A pallet robot's two rear castors share one cross beam that rocks about a lengthwise pivot, so both stay on an uneven floor. Taking the pivot's axis as datum, the beam fits on a 32 mm steel shaft and carries two castor pads, 150 mm long across the vehicle and 120 wide, centred 400 mm to each side with their top faces 77 mm above the axis. It rocks 3 degrees each way. Two rubber buffers, 20 mm high with M6 × 18 studs, must then meet the base plate, whose top is 70 mm below the axis. A frame wall crosses under each arm, 250 to 254 mm out, and reaches 10 mm above the axis. The pivot carries up to 4.7 kN, and the castor wheels trail 40 mm behind their swivels, which stand 5 mm forward of the beam's middle plane. We need 30 a year.

Each castor takes half of 4.7 kN, so the moment at the pivot is 2.35 kN × 400 mm = 940 N m. A flat plate on edge carries that well and can be laser-cut whole, from S355 that welds to shaft and pads. At the pivot it is 89 mm deep and 25 thick; less the 32.4 mm bore, that gives about 30 MPa.

The thickness is there for the castors' trail. In reverse the wheels swing forward, which puts the load 40 + 5 = 45 mm out of the plate's plane: 106 N m of twist on each arm, about 18 MPa where it is 41 mm deep.

The arms rise from the hub to the pads. At the frame walls their undersides are about 36 mm above the axis, and 3 degrees takes 13 of the 26 mm between. The lower edge is flat out to 125 mm, 44 below the axis, with a tapped hole 106 mm to each side. That leaves 6 mm under the buffers, which close at 3 degrees.

The model, in build123d:

```python
"""Castor beam. The origin is on the pivot's axis, in the middle of the plate; X runs across the vehicle, Y up and Z along the pivot."""

from build123d import *

INNER_SHOULDER = 32
PAD_T = 12
WHEEL_D = 200
AXLE_Z = WHEEL_D / 2
ARM_Y = 400
ARM_ABOVE = 45
ARM_FLAT = 125
ARM_TIP_H = 30
CASTOR_BEAM_T, CASTOR_BEAM_BELOW = 25, 44
BUFFER_AT = 106
BUFFER_STUD = 18
CASTOR_H = 165
CASTOR_PAD = (150, 120)
CUT = Mode.SUBTRACT
SIDES = (1, -1)  # left and right


def rod(d, z0, z1, mode=Mode.ADD):
    """A round boss or bore about Z."""
    with Locations((0, 0, (z0 + z1) / 2)):
        Cylinder(d / 2, abs(z1 - z0), mode=mode)


def holes(d, places):
    """Round holes in a sketch."""
    with Locations(*places):
        Circle(d / 2, mode=CUT)


def castor_arm(reach):
    """An arm's outline, from above its castor's pad out to the tip and back over the pivot."""
    seat, knee = CASTOR_H + PAD_T - AXLE_Z, reach - CASTOR_PAD[0] / 2 - 10
    tip = reach + CASTOR_PAD[0] / 2 - 15
    return [(knee, seat), (tip, seat), (tip, seat + ARM_TIP_H), (knee - 10, seat + ARM_TIP_H + 12), (ARM_FLAT / 3, ARM_ABOVE)]


def buffer_holes(below):
    with Locations(*[Location((s * BUFFER_AT, -below, 0), (-90, 0, 0)) for s in SIDES]):
        rod(6, 0, BUFFER_STUD + 5, CUT)


with BuildPart() as beam:
    with BuildSketch() as outline:
        half = [(ARM_FLAT, -CASTOR_BEAM_BELOW), *castor_arm(ARM_Y)]
        Polygon(*half, *[(-x, y) for x, y in reversed(half)], align=None)
        fillet(outline.vertices(), 8)
        holes(INNER_SHOULDER + 0.4, [(0, 0)])
    extrude(amount=CASTOR_BEAM_T / 2, both=True)
    buffer_holes(CASTOR_BEAM_BELOW)

result = beam.part
```
